- Carries a microscope's stage up and down inside the stand's column. 2,000 a year, used indoors at 5 to 40 °C.
- Datum: the drive pinion's axis, with the stage in focus. Heights are above it; offsets are from the middle.
- Two ball runners, 20 x 40 mm: tops 25.8 mm forward, centres at ±15 and height 63. M3 threads at ±7.5 across and ±8 along.
- Rack, 8 mm wide: back 16 mm forward, M3 threads at heights 38 and 54.
- Stage bracket: its 39.4 mm wide pad lies 39.5 mm forward, from height 31.8 to 93.2. M4 clearance holes at ±11, heights 41 and 85; 3 mm dowels project 6 mm at heights 46 and 85.
- Travel: 17 mm down, 1 mm up. Stops: a ceiling at 98, and a screw head with its top at −23, 9 mm left, 15.8 to 18.8 mm forward.
- Rack force at a stop: 67 N.

The slide has to tie runners, rack and bracket together and meet both stops itself. It is milled from 6061 bar and anodised.

- **Plate.** Runner tops and bracket pad are 39.5 − 25.8 = 13.7 mm apart, which is the thickness. The 53 mm width leaves 1 mm outside the outer screws' 6 mm counterbores.
- **Rib.** It stands 9.8 mm high to reach the rack. It is 8 mm wide, because the runners' inner sides are only 5 mm from the middle.
- **Stops.** The plate runs from −6 to 97, so its top meets the ceiling after 1 mm. The lower screw head lies behind the plate and beside the rib. The rib's foot is therefore 24 mm wide, and meets the head after 17 mm.
- **Screws.** Runner screws sink 4.2 mm and rack screws 8.5 mm from the front, so no head holds the bracket's pad off. The bracket gets M4 threads 9.5 mm deep and two reamed dowel holes.

The part in build123d (millimetres):

```python
"""Focus slide."""

from collections import namedtuple
from math import radians, tan
from build123d import *

FOCUS_Z = 67
COARSE_PITCH = {2: 0.4, 2.5: 0.45, 3: 0.5, 4: 0.7, 5: 0.8, 6: 1}
UP = (0, 0, 1)
BACK = (1, 0, 0)
FORE = (-1, 0, 0)
CUT = Mode.SUBTRACT
SIDES = (-1, 1)
Bore = namedtuple("Bore", "at way d depth kind pitch")


def mirrored(half):
    """An outline from its half on one side of the first axis."""
    return half + [(p[0], -p[1], *p[2:]) for p in half[::-1] if p[1]]


def oblong(u0, u1, v0, v1, r=0):
    return [(u0, v0, r), (u1, v0, r), (u1, v1, r), (u0, v1, r)]


def outline(points):
    """A sketch from corners (u, v) or (u, v, radius); a list among them is a spline on from the corner before."""
    with BuildSketch() as sketch:
        with BuildLine():
            last = points[0]
            for p in [*points[1:], points[0]]:
                run = p if isinstance(p, list) else [p]
                if run[-1][:2] != last[:2]:
                    (Spline if run is p else Line)(*[q[:2] for q in (last, *run)])
                last = run[-1]
        make_face()
        for u, v, *r in [p[-1] if isinstance(p, list) else p for p in points]:
            if any(r):
                fillet(sketch.vertices().sort_by_distance((u, v, 0))[0], r[0])
    return sketch.face()


def slab(points, start, end, plane=Plane.XY, mode=Mode.ADD, taper=0):
    face = outline(points)
    if taper:
        small = Face(face.outer_wire().offset_2d(-abs(end - start) * tan(radians(taper))))
        loft([plane.offset(start) * face, plane.offset(end) * small], ruled=True, mode=mode)
    else:
        extrude(plane.offset(start) * face, end - start, plane.z_dir, mode=mode)


def bores(places, way, d, depth, kind="drill", pitch=0):
    """Holes of one size; kind is drill, flat, ream, tap, sink (90 degrees), mill or back (faced from behind)."""
    return [Bore(Vector(p), Vector(way).normalized(), d, depth, kind, pitch or COARSE_PITCH.get(d)) for p in places]


def along(place, z, sense, *size):
    """A hole on a place's own z axis."""
    return bores([(place * Pos(Z=z)).position], Plane(place).z_dir * sense, *size)


def drill(holes):
    tools = []
    for h in holes:
        plane = Plane(h.at, z_dir=h.way)
        tools.append(Solid.make_cone(h.d / 2, 0, h.d / 2, plane) if h.kind == "sink" else Solid.make_cylinder(h.d / 2, h.depth, plane))
        if h.kind == "tap":
            tools[-1] += Solid.make_cylinder(round(h.d - h.pitch, 2) / 2, h.depth + 2.5 * h.pitch, plane)
    for tool in tools:
        add(tool, mode=CUT)


SLIDE_X = -39.5
GUIDE_X = -15.8
SLIDE_HALF = 26.5
SLIDE_ENDS = (-6, 97)
BRACKET_SCREWS, BRACKET_DOWELS = [(s * 11, z) for s in SIDES for z in (108, 152)], (113, 152)
FOCUS_RACK_SCREWS = (38, 54)
RUNNER_H = 10
RUNNER_SINK = 4.2
RUNNER_SCREWS = [(x, y) for x in (-8, 8) for y in (-7.5, 7.5)]
RAILS, RUNNERS = [[Plane((GUIDE_X, s * 15, z), x_dir=UP, z_dir=FORE).location for s in SIDES] for z in (55, 63)]
SLIDE_BACK, RIB_X = GUIDE_X - RUNNER_H, GUIDE_X - 0.2
SLIDE_RIB = [(y, z, *r) for z, y, *r in mirrored([(SLIDE_ENDS[0], 12), (4, 12), (4, 4, 7.1), (SLIDE_ENDS[1], 4)])]  # bears the rack; its foot meets the stop
SLIDE_HOLES = [*bores([(SLIDE_X, y, z - FOCUS_Z) for y, z in BRACKET_SCREWS], BACK, 4, 9.5, "tap"), *bores([(SLIDE_X, 0, z - FOCUS_Z) for z in BRACKET_DOWELS], BACK, 3.02, 7.5, "ream"),
               *[h for size in ((6, 8.5, "flat"), (3.4, RIB_X - SLIDE_X)) for h in bores([(SLIDE_X, 0, z) for z in FOCUS_RACK_SCREWS], BACK, *size)],
               *[h for size in ((6, RUNNER_SINK, "flat"), (3.4, SLIDE_BACK - SLIDE_X)) for runner in RUNNERS for p in RUNNER_SCREWS for h in along(runner * Pos(p), GUIDE_X - SLIDE_X, -1, *size)]]

with BuildPart() as slide:
    slab(oblong(SLIDE_X, SLIDE_BACK, -SLIDE_HALF, SLIDE_HALF), *SLIDE_ENDS)
    slab(SLIDE_RIB, SLIDE_BACK, RIB_X, Plane.YZ)
    drill(SLIDE_HOLES)

result = slide.part
```
